- Front cover of a 2.3 kg, 450 mm tall soccer robot, and the place where it should land when it falls forward.
- Datum: midway between the hip joints; x sideways, y back, z up.
- Two aluminium side plates: inner faces at x = ±48.5, 2 mm thick, front edges at y = −24. Each has 2.4 mm holes at y = −18, z = 45 and 100.
- The landing must end on those edges, not on the electronics between them.
- Arm brackets turn outside x = ±53.5. Raised thighs reach z = 38 in front of the trunk, and the nodding head comes down to z = 129.
- It comes off often for repair, from the front.
- White, indoor use, 20 a year.

The plate has to give first and then stop. I bow it forward, so that its inner face stands about 5.5 mm ahead of the side plates' edges at mid-height. The bow alone would not stop on them: it bulges only 0.8 mm beyond its fixings, so a flat floor would soon press on the lugs too, and the landing would end on the four screws with the plate still over 4 mm off the edges. So a row of four blocks stands behind each side, from x = ±47.5 to ±50 and z = 52 to 92, and reaches back to y = −24.3. One long rib there would leave only 2.5 and 3.5 mm of plate to bend beside the lugs; the blocks are 7 mm high and 4 mm apart, and the plate bends between them. They end 0.5 mm inside the side plates' outer faces, clear of the battery door that slides along the left one. In a fall the plate should then flex by 0.3 mm between its fixings and bear on the aluminium; a drop test has to show it.

PA12 bends without cracking, and powder printing makes the curve and its lugs in one piece without a mould. The wall is an even 2 mm. Seen from the side it is a chain of tangent arcs that leans back toward the neck, so there is no edge for the floor to catch.

Four lugs reach back inside the side plates. M2 × 6 machine screws enter them from the sides, through the given holes, into M2 × 4 heat-set inserts in 3 mm holes 5 mm deep. The front therefore has no screw heads to land on. The gap between the side plates is 97 mm. Lugs of the same width would jam if the print came out slightly wide, so each outer face goes in by 0.2 mm, and they measure 96.6 mm across. The inserts are there because the cover comes off often, and threads cut in PA12 would wear each time. The cover is about 105 mm wide at its widest, enough to hide the plate edges there and still pass between the arm brackets.

The part in CadQuery (millimetres):

```python
"""Chest plate."""

import cadquery as cq

HIP_X = 32.5
INSERT_D, INSERT_L = 3, 4  # M2, set hot
BOSS_D = 7
LEG = dict(name="Leg servo", half=16)
TRUNK_HALF = HIP_X + LEG["half"]  # inner faces of the side plates
CHEST_CURVE = [(-30, 35), (-31.5, 70), (-31, 98), (-27.5, 114), (-20.5, 124), (-13.5, 127.5)]
CHEST_FRONT = [(50, 38.5, 1.5), (53, 95, 120), (51, 119, 20), (45, 131)]
CHEST_WALL = 2
CHEST_SCREWS, CHEST_LUG = [(-18, 45), (-18, 100)], (16, 9)  # through the side plates into lugs
LUG_PLAY = 0.2  # to each side plate
STOPS, STOP, STOP_X = [(-27.4, z) for z in (55.5, 66.5, 77.5, 88.5)], (6.2, 7), (47.5, 50)  # blocks that land on the side plates' edges; the plate bends between them
THROUGH = 200


def side(x=0):
    """Workplane with (y, z) coordinates; it extrudes toward +x."""
    return cq.Workplane("YZ", origin=(x, 0, 0))


def front(y=0):
    """Workplane with (x, z) coordinates; it extrudes toward -y."""
    return cq.Workplane("XZ", origin=(0, y, 0))


def both_halves(half):
    return [*half, *((-u, *rest) for u, *rest in reversed(half))]


def outline(corners):
    points = [c[:2] for c in corners]
    sketch = cq.Sketch().polygon([*points, points[0]])
    for u, v, radius in (c for c in corners if len(c) == 3):
        sketch = sketch.vertices(cq.selectors.NearestToPointSelector((u, v, 0))).fillet(radius).reset()
    return sketch


def blocks(plane, centres, width, height, depth, radius=2):
    return plane.pushPoints(centres).rect(width, height).extrude(depth).edges("|X").fillet(radius)


# side profile: a chain of tangent arcs and its inward offset
arcs = [cq.Edge.makeThreePointArc(*[cq.Vector(*p) for p in CHEST_CURVE[:3]])]
for point in CHEST_CURVE[3:]:
    arcs.append(cq.Edge.makeTangentArc(arcs[-1].positionAt(1), arcs[-1].tangentAt(1), cq.Vector(*point)))


def inner(arc, t):
    return arc.positionAt(t) + arc.tangentAt(t).cross(cq.Vector(0, 0, 1)) * CHEST_WALL


profile = side().moveTo(*CHEST_CURVE[0])
for arc in arcs:
    profile = profile.threePointArc(arc.positionAt(0.5), arc.positionAt(1))
end = inner(arcs[-1], 1)
profile = profile.lineTo(end.x, end.y)
for arc in reversed(arcs):
    profile = profile.threePointArc(inner(arc, 0.5), inner(arc, 0))

chest = profile.close().extrude(THROUGH / 2, both=True)
chest = chest.intersect(front().placeSketch(outline(both_halves(CHEST_FRONT))).extrude(THROUGH))

lugs = [(y - (CHEST_LUG[0] - CHEST_LUG[1]) / 2, z) for y, z in CHEST_SCREWS]
lug_face = TRUNK_HALF - LUG_PLAY
for k in (-1, 1):
    chest = (
        chest.union(blocks(side(k * lug_face), lugs, *CHEST_LUG, -k * BOSS_D, 0.5))
        .cut(side(k * lug_face).pushPoints(CHEST_SCREWS).circle(INSERT_D / 2).extrude(-k * (INSERT_L + 1)))
        .union(blocks(side(k * STOP_X[0]), STOPS, *STOP, k * (STOP_X[1] - STOP_X[0]), 0.5))
    )

result = chest
```
